The camera head needs a weather cover over its back, top and front. Take the pan axis and the head's underside as datum, with y to the rear. Two side walls, 10 mm thick, have their outer faces at x ±64. Their edges are at y 74.6 behind, at z 147 on top, and at y −74.6 in front up to z 50; from there the front leans back to −71.7 at the top. Their two upper corners, behind and in front, are rounded to a radius of 3.6. A base plate 10 thick, under the walls, ends at the same y. M3 threads wait in the walls' top edges at x ±59, y ±50.

Camera housings swing past on both sides from x ±66. Rain falls on it all year, seams can take a bead of silicone, and someone may lean on the top with 150 N. It comes off for service. One a robot, 100 a year.

One strip of sheet can wrap all three sides, so the rain finds no seam on top. It is 3 mm 5052, which bends without cracking at the 4 mm inner radius, laser-cut and bent three times: back to top, top to front, and a slight crease at z 50 where the front starts to lean.

The top rests on the walls at 147. Front and back stand 0.4 mm off the edges, which takes up bending errors and leaves room for the silicone. At 128 wide it ends flush with the walls and keeps 2 mm from the camera housings.

Leaning on the top bends it over the 108 mm between the walls: 150 × 108 / 4 = 4,050 N mm. Over a strip 100 wide that is 27 MPa. Four countersunk M3 screws leave the top flush, and the hood lifts straight off. White powder coat finishes it.

The model, in OpenSCAD:

```openscad
// Hood.

$fn = 96;
eps = 0.01;

CLEAR = 3.4;  // ISO 273 clearance hole, M3
SUNK = 6.72;  // ISO 10642 head, M3

function four(x, y) = [[x, y], [-x, y], [-x, -y], [x, -y]];

HEAD_X = 64;
HEAD_Y = 78;
HEAD_H = 150;
HEAD_CREASE = 50;
HEAD_RAKE = 3;
HOOD_T = 3;
HEAD_R = 7;
HOOD_SCREWS = four(59, 50);

// The sides run on below z = 0, so that only the bends are rounded.
HEAD_SIDE = [
    [HEAD_Y, -2 * HEAD_R],
    [HEAD_Y, HEAD_H],
    [HEAD_RAKE - HEAD_Y, HEAD_H],
    [-HEAD_Y, HEAD_CREASE],
    [-HEAD_Y, -2 * HEAD_R]
];

// The head's side view, inset by t, with its bends concentric.
module head_side(t = 0) {
    offset(r = HEAD_R - t)
        offset(delta = -HEAD_R)
            polygon(HEAD_SIDE);
}

// The section of the bent sheet, open at the bottom.
module folded() {
    intersection() {
        difference() {
            head_side();
            head_side(HOOD_T);
        }
        translate([-HEAD_Y - 1, 0])
            square([2 * HEAD_Y + 2, HEAD_H + 1]);
    }
}

// A screw hole with the head's face at z = 0.
module countersunk(depth) {
    rotate_extrude()
        polygon([
            [0, 1],
            [SUNK / 2 + 1, 1],
            [CLEAR / 2, (CLEAR - SUNK) / 2],
            [CLEAR / 2, -depth],
            [0, -depth]
        ]);
}

module hood() {
    difference() {
        rotate([90, 0, 90])
            linear_extrude(2 * HEAD_X, center = true)
                folded();
        for (p = HOOD_SCREWS)
            translate([p[0], p[1], HEAD_H])
                countersunk(5);
    }
}

hood();
```
